- Holds a stacking crate, 600 wide and 500 deep, at the rear left of a robot cell.
- Datum: the crate's front left lower corner. The crate stands 190 above two cross beams that run along its width.
- The beams' top faces reach from 28 in front of the datum to 72 behind it, and from 610 to 710 behind it. The stand is welded to both.
- A stop, 8 thick, is welded on top just beyond the crate's right side, from 600.5 to 608.5.
- Crate and contents: up to 55 kg.
- Wet with coolant at times; 25 a year.

The crate needs a flat top and two lines of support that land on the beams. One folded channel of 4 mm S235 gives all three: a web 625 across and two legs 190 high. The width follows from the beams rather than from the crate. At 625 the rear leg stands 11 to 15 mm inside the rear beam's front edge, with room for a weld.

The length is 612: 600 for the crate and a 12 mm ledge for the stop.

As a plate resting on its legs, the web carries 540 N on 500 of its 617 mm. That is 48 N m on 1,630 mm³, or 29 MPa, so it needs no ribs. The blank is a plain rectangle with two bends, laser-cut and folded. It is powder coated together with the beams, after the welding.

The model, in FreeCAD:

```python
"""Crate stand, drawn upside down: the web's top lies on z = 0 and the legs rise to z = 190.
The origin is the crate's front left lower corner; x runs to the rear, y to the right and z down."""

import math
import FreeCAD as App
import Part
from FreeCAD import Vector

UNDER = 60
BEAM = 100
DECK = UNDER + BEAM
CRATE_X = (120, 720)
CRATE_Z = (350, 762)
CRATE_LEDGE = 12  # for the stop that keeps the crate from the robot


def make_channel(t, left, web, right, length):
    """Folded on an inside radius of one thickness."""
    r = 2 * t
    outer = r - r * math.sqrt(0.5)
    inner = r - t * math.sqrt(0.5)

    def line(a, b):
        return Part.LineSegment(Vector(a[0], 0, a[1]), Vector(b[0], 0, b[1])).toShape()

    def arc(a, b, c):
        return Part.Arc(Vector(a[0], 0, a[1]), Vector(b[0], 0, b[1]), Vector(c[0], 0, c[1])).toShape()

    section = Part.Wire([
        line((0, left), (0, r)),
        arc((0, r), (outer, outer), (r, 0)),
        line((r, 0), (web - r, 0)),
        arc((web - r, 0), (web - outer, outer), (web, r)),
        line((web, r), (web, right)),
        line((web, right), (web - t, right)),
        line((web - t, right), (web - t, r)),
        arc((web - t, r), (web - inner, inner), (web - r, t)),
        line((web - r, t), (r, t)),
        arc((r, t), (inner, inner), (t, r)),
        line((t, r), (t, left)),
        line((t, left), (0, left)),
    ])
    return Part.Face(section).extrude(Vector(0, length, 0))


result = make_channel(
    t=4,
    left=CRATE_Z[0] - DECK,
    web=625,
    right=CRATE_Z[0] - DECK,
    length=CRATE_X[1] - CRATE_X[0] + CRATE_LEDGE,
)
Part.show(result)
```
